A glass code disc has to sit on a motor shaft and run true at up to 1,500 rpm. Design what joins them.

Measure from the shoulder on the shaft, toward the shaft's end. Past the shoulder the shaft is 3.99 mm in diameter for 6.8 mm, and before it 4.99 mm. The disc is 14 mm across and 0.5 mm thick, with a 7 mm bore. It runs in the 1.5 mm gap of an optical reader, and the middle of that gap lies 0.75 mm from the shoulder. The reader's jaws leave a clear 10 mm diameter round the shaft, and a fixed floor lies at 7.8 mm.

The disc must come off again with its carrier if it is damaged. The side is open to a small key before the reader is fitted. The torque is only that of spinning up the disc. 4,000 a year.

The shaft's shoulder can set the disc's height, so nothing needs adjusting. The hub's end face stops on it. The bore's chamfer leaves that contact only about 0.2 mm wide, which is enough for locating but not for hard pushing.

From that end a 6.95 mm spigot runs 1 mm to a 9 mm body. The disc is glued on the spigot against the body, so it lies 0.5 to 1.0 mm from the shaft's shoulder, in the middle of the gap. It has 0.5 mm of air on each side.

The hub is turned from C360 brass, which cuts cleanly at this size. Bore, spigot and disc seat are made in one chucking, so the seat runs true to the bore. The disc itself has 0.05 mm of play on the spigot and could set 0.025 mm off centre. So the hub is spun slowly on a close-fitting pin under a microscope, and the disc is nudged until its track runs true, before the glue sets. The body is 5 mm long and clears the jaws by 0.5 mm. An M2 thread through its 2.5 mm wall takes a set screw that ends flush.

The model, in build123d:

```python
"""Disc hub. Its free end is at z = 0; the spigot's end, at z = 6, stops on the shaft's shoulder."""

from build123d import *

GLUE_LINE = 0.05
LEAD_IN = 0.3
EDGE = 0.15
M2 = 2
DISC_SEAT_D = 4  # the hub's bore, which slides on the 3.99 mm end of the shaft
DISC_BORE = 7
DISC_HUB_D, DISC_HUB_L, DISC_SPIGOT_L = 9, 5, 1


def half_section(*corners):
    """Half the section of a round piece, from (diameter, z) corners; a third number chamfers that corner."""
    with BuildSketch(Plane.XZ) as half:
        Polygon(*[(d / 2, z) for d, z, *_ in corners], align=None)
        for d, z, *size in corners:
            if size:
                chamfer(half.vertices().sort_by_distance((d / 2, z))[0], size[0])
    return half.sketch


spigot, top = DISC_BORE - GLUE_LINE, DISC_HUB_L + DISC_SPIGOT_L
with BuildPart() as hub:
    revolve(half_section((DISC_SEAT_D, 0, EDGE), (DISC_HUB_D, 0, LEAD_IN), (DISC_HUB_D, DISC_HUB_L), (spigot, DISC_HUB_L),
                         (spigot, top, LEAD_IN), (DISC_SEAT_D, top, LEAD_IN)), Axis.Z)
    with BuildSketch(Plane.YZ):
        with Locations((0, DISC_HUB_L / 2)):
            Circle(M2 / 2)
    extrude(amount=-DISC_HUB_D, mode=Mode.SUBTRACT)

result = hub.part
```
